Needed: the upright that holds a small motor, with its long screw, on the end of a slide's base. Datum: the screw's axis and the motor's face; forward is toward the carriage.

- Base: end face 8 mm forward, 26 mm wide. It has M3 threads 18.75 below the axis, ±9.25 sideways, and 2 mm dowels 19.4 below, ±4.5 sideways, standing out 2 mm. The table, 22 below, must not be touched.
- Motor: 28 mm square, M2.5 threads on a 23 mm square, 4 mm usable. Pilot 22 x 2 mm, with screw heads up to 0.3 mm proud of it.
- Screw: 6 mm, with a 6.5 mm collar inside the pilot. Motor, screw and nut arrive as one unit, lowered from above and then pushed forward.
- The carriage may strike the front face with 170 N. A stall at the far end pushes the motor rearward with 170 N, while a hand may press down with 100 N, 33 mm behind the motor's face.
- Covers 1 mm thick may be screwed to the sides later; total width up to 32 mm.

Since the screw arrives with its nut and motor attached, a closed bore is no use. A slot 7.5 mm wide runs from the axis out through the top, with 0.75 mm beside the screw.

The plate is milled from 6061-T6 and anodised. Its motor face and pilot seat are cut in one holding, so they are square to each other. The seat is 22 mm across and 2.6 mm deep. It clears the proud screw heads by 0.3 mm, so the motor bears on its face.

The rear 4 mm is 28 mm wide, like the motor. The front 4 mm steps down to 26 mm and leaves a 1 mm recess a side for covers, with an M2 thread in each edge. The motor's countersunk screws sit at the bottom of 4.5 mm reliefs, out of the carriage's way.

At the foot, 2 mm of metal lies under each M3 head. Hand and rearward push load these screws with (100 × 41 + 170 × 21.7) / 2.95 = 2.64 kN together. The bottom edge stays 0.3 mm off the table.

The part in build123d (millimetres):

```python
"""Motor plate. z = 0 is the motor's face. The slot lets the finished motor and screw drop in from above."""

from build123d import *

AXIS_Z = 22  # the screw above the mounting face
LEAD_IN = 0.3
REAM_SHORT = 0.6
SLIP = 0.02
M2, M2_5, M3 = 2, 2.5, 3
PITCH = {M2: 0.4, M2_5: 0.45, M3: 0.5}
CLEAR = {M2: 2.2, M2_5: 2.7, M3: 3.4}
CAP_HEAD_D = 5.5
RUNNER_H = 10
SADDLE = 6.8  # from the screw down to the runner's top
BASE_W = 26
BASE_T = 6.5
RAIL_Z = AXIS_Z - SADDLE - RUNNER_H
FOOT_Z, FOOT_SCREWS_Y, FOOT_GRIP = BASE_T / 2, (-9.25, 9.25), 2
DOWEL_D = 2
DOWEL_Z = RAIL_Z / 2
DOWELS_Y = (-4.5, 4.5)
DOWEL_IN_PLATE = 2.4
PLATE_W, STEP_H, STEP_T = 28, 32.5, 4
PLATE_LIFT = 0.3  # only the base bears on the mounting face
FOOT_HOLE_D, FOOT_NOTCH_W = CLEAR[M3], CAP_HEAD_D + 0.4
PLATE_LOW, STEP_TOP = PLATE_LIFT - AXIS_Z, STEP_H - AXIS_Z  # from the screw
PLATE_DOWELS = [(y, DOWEL_Z - AXIS_Z) for y in DOWELS_Y]
MOTOR_PLATE_T, MOTOR_PLATE_R, SLOT_W = 8, 2, 7.5
SCREW_RELIEF_D, MOTOR_SCREW_HEAD = 4.5, 4
MOTOR_SIDE_Z = 16
SIDE_THREAD = 4
MOTOR_W = 28
MOTOR_PITCH, PILOT_D, PILOT_H = 23, 22, 2
MOTOR_HOLES = [(sx * MOTOR_PITCH / 2, sy * MOTOR_PITCH / 2) for sx, sy in ((1, 1), (-1, 1), (-1, -1), (1, -1))]
PILOT_SEAT = PILOT_H + 0.6  # its floor clears the screw heads on the pilot, so that the motor seats on its face
UP = (Align.CENTER, Align.CENTER, Align.MIN)
DOWN = (Align.CENTER, Align.CENTER, Align.MAX)


def drill_depth(d, thread):
    """Depth of the tap drill's full diameter under a blind thread."""
    return thread + 1.6 * PITCH[d]


def ream_drill(d):
    return round(d - 0.2, 1)


def hole(d, depth, lead_in=0.0):
    """A bore from z = 0 downward, with a chamfer at its mouth."""
    with BuildPart() as cutter:
        Cylinder(d / 2, depth, align=DOWN)
        if lead_in:
            Cone(d / 2, d / 2 + lead_in, lead_in, align=DOWN)
    return cutter.part


def tapped(d, thread):
    """A blind thread from z = 0 downward, and the core hole under it."""
    return hole(d, thread) + hole(d - PITCH[d], drill_depth(d, thread))


def reamed(d, depth):
    """A blind dowel hole from z = 0 downward, and the drilled hole under it."""
    return hole(d, depth, LEAD_IN) + hole(ream_drill(d), depth + REAM_SHORT)


def facing(origin, normal):
    return Plane(origin, z_dir=normal).location


def foot_holes(thickness):
    """A plate's fastening to the base. The face against the base is z = 0, the plate lies below it."""
    low = FOOT_Z - AXIS_Z
    with BuildPart() as cutter:
        with BuildSketch(Plane.XY.offset(-FOOT_GRIP)):
            with Locations([(y, low - FOOT_Z / 2) for y in FOOT_SCREWS_Y]):
                SlotCenterToCenter(FOOT_Z, FOOT_NOTCH_W, rotation=90)
        extrude(amount=FOOT_GRIP - thickness)
        with Locations([(y, low) for y in FOOT_SCREWS_Y]):
            add(hole(FOOT_HOLE_D, thickness))
        with Locations(PLATE_DOWELS):
            add(reamed(DOWEL_D + SLIP / 2, DOWEL_IN_PLATE))
    return cutter.part


flange_t = MOTOR_PLATE_T - STEP_T
with BuildPart() as plate:
    with BuildSketch() as flange:
        with Locations((0, PLATE_LOW)):
            Rectangle(PLATE_W, MOTOR_W / 2 - PLATE_LOW, align=(Align.CENTER, Align.MIN))
        fillet(flange.vertices().group_by(Axis.Y)[-1], MOTOR_PLATE_R)
    extrude(amount=flange_t)
    with Locations((0, (PLATE_LOW + STEP_TOP) / 2, flange_t)):
        Box(BASE_W, STEP_TOP - PLATE_LOW, STEP_T, align=UP)
    with BuildSketch():
        with Locations((0, MOTOR_W / 2)):
            SlotCenterToCenter(MOTOR_W, SLOT_W, rotation=90)
    extrude(amount=MOTOR_PLATE_T, mode=Mode.SUBTRACT)
    with Locations(facing((0, 0, 0), (0, 0, -1))):  # NEMA 11 pilot seat, 22 H7
        add(hole(PILOT_D, PILOT_SEAT, LEAD_IN), mode=Mode.SUBTRACT)
    with Locations([(x, y, flange_t) for x, y in MOTOR_HOLES]):  # NEMA 11 holes on a 23 square
        Cylinder(SCREW_RELIEF_D / 2, STEP_T, align=UP, mode=Mode.SUBTRACT)
        CounterSinkHole(CLEAR[M2_5] / 2, MOTOR_SCREW_HEAD / 2, counter_sink_angle=90)
    with Locations((0, 0, MOTOR_PLATE_T)):
        add(foot_holes(MOTOR_PLATE_T), mode=Mode.SUBTRACT)
    for side in (-1, 1):
        with Locations(facing((side * BASE_W / 2, MOTOR_SIDE_Z - AXIS_Z, flange_t + STEP_T / 2), (side, 0, 0))):
            add(tapped(M2, SIDE_THREAD), mode=Mode.SUBTRACT)

result = plate.part
```
